Design the top rail for one side of a remote-controlled mower; 800 are needed a year. Crews put lifting straps round it, so it must carry 755 N upward anywhere along its length. It also carries the edge of a sheet hood and a 10 mm cable conduit along its underside.

Coordinates run from the ground under the middle wheels, y forward, z up. Two upright posts of 30 mm square tube, centred at x = 290, support it. Their outer faces are at y = 362 and y = -335, and their tops will be cut to suit you.

Between the left and right rails stands the engine; its fuel cap reaches z = 548 at y = -139 and must lie below the rail's top. At the front, the headlamp openings end at z = 415 and need to stay below the rail. Nothing may rise above z = 650. Expect rain, mud and knocks from branches.

The rail must be high over the fuel cap and low at the lamps, so one constant bow suits it: outer radius 780, with its top at z = 587 and y = -80. Beside the cap it is still 37 mm higher. At the front post the underside is still at z = 434, over the lamp openings. One radius needs one setting of the rolls, and the hood can follow it.

I take 30 mm square S235 tube with a 2 mm wall, which matches the posts, and mitre both ends: 28 degrees at the front, 36 at the rear.

Three 6 mm holes in the lower wall take push-in ties for the conduit. A strap laid round rail and conduit together would crush the conduit. It must pass between the two, midway between ties, where the conduit can be drawn down; a label on each rail says so, in words and a picture. It is printed polyester under a clear film, against rain and mud, 100 mm long and 20 mm high, and is stuck to the painted outer face over the middle tie. Its arrows point to the strap's two places, about 93 mm ahead and 100 mm behind, so that a 50 mm strap doesn't chafe it. The worst strap position is at the hole nearest the middle: 755 × 281 × 416 / 697 = 127 N m. The drilled section has a modulus of about 1,610 mm³, so the stress is 79 MPa of 235, with the ends taken as hinges.

The part in FreeCAD (millimetres):

```python
"""Rail. Square tube, rolled to a bow about the x axis and mitred at both ends.
The part's origin is the bow's centre, which lies at x = 290, y = -80, z = -193 on the mower."""

import math
import FreeCAD as App
import Part
from FreeCAD import Vector

FRAME_FRONT = 332
RAIL, RAIL_WALL, RAIL_EDGE, RAIL_R, RAIL_Y, RAIL_TOP = 30, 2, 3, 780, -80, 587
RAIL_Z = RAIL_TOP - RAIL_R
NOSE_Y = FRAME_FRONT + RAIL
TAIL_Y = -335
TIE_ANGLES = (16, 2, -13)  # from the top of the bow; the strap label goes on the outer face over the middle one
TIE_HOLE = 6

ORIGIN, X_AXIS = Vector(0, 0, 0), Vector(1, 0, 0)


def sin(a):
    return math.sin(math.radians(a))


def cos(a):
    return math.cos(math.radians(a))


def bow(y, r):
    """Height at y of the circle of radius r about the rails' centre."""
    return RAIL_Z + math.sqrt(r * r - (y - RAIL_Y) ** 2)


def bowed_bar(size, edge):
    """Square bar with rounded edges, bowed 45 degrees to each side of the top."""
    c = size / 2 - edge
    arcs = []
    for a, x, z in ((0, c, c), (90, -c, c), (180, -c, -c), (270, c, -c)):
        centre = Vector(x, 0, RAIL_R - RAIL / 2 + z)
        arcs.append([centre + Vector(edge * cos(t), 0, edge * sin(t)) for t in (a, a + 45, a + 90)])
    edges = []
    for i, arc in enumerate(arcs):
        edges.append(Part.Arc(*arc).toShape())
        edges.append(Part.LineSegment(arc[2], arcs[(i + 1) % 4][0]).toShape())
    section = Part.Face(Part.Wire(edges))
    section.rotate(ORIGIN, X_AXIS, -45)
    return section.revolve(ORIGIN, X_AXIS, 90)


def mitre(y, inward):
    """The outer and inner corner of the mitre between the rail and the post whose outer face lies at y."""
    return (y, bow(y, RAIL_R)), (y + inward * RAIL, bow(y + inward * RAIL, RAIL_R - RAIL))


def mitre_angle(y, inward):
    outer, inner = mitre(y, inward)
    return math.degrees(math.atan2(outer[1] - inner[1], RAIL))


rail = bowed_bar(RAIL, RAIL_EDGE).cut(bowed_bar(RAIL - 2 * RAIL_WALL, RAIL_EDGE - RAIL_WALL))

for y, inward in ((NOSE_Y, -1), (TAIL_Y, 1)):
    angle, (u, v) = mitre_angle(y, inward), mitre(y, inward)[0]
    # everything above the mitre stays
    keep = Part.makeBox(2 * RAIL, 4 * RAIL_R, 2 * RAIL_R, Vector(-RAIL, -2 * RAIL_R, 0))
    keep.Placement = App.Placement(Vector(0, u - RAIL_Y, v - RAIL_Z), App.Rotation(X_AXIS, -inward * angle))
    rail = rail.common(keep)

for angle in TIE_ANGLES:
    out = Vector(0, sin(angle), cos(angle))
    rail = rail.cut(Part.makeCylinder(TIE_HOLE / 2, 4 * RAIL_WALL, out * (RAIL_R - RAIL - 2 * RAIL_WALL), out))

result = rail
Part.show(result)
```
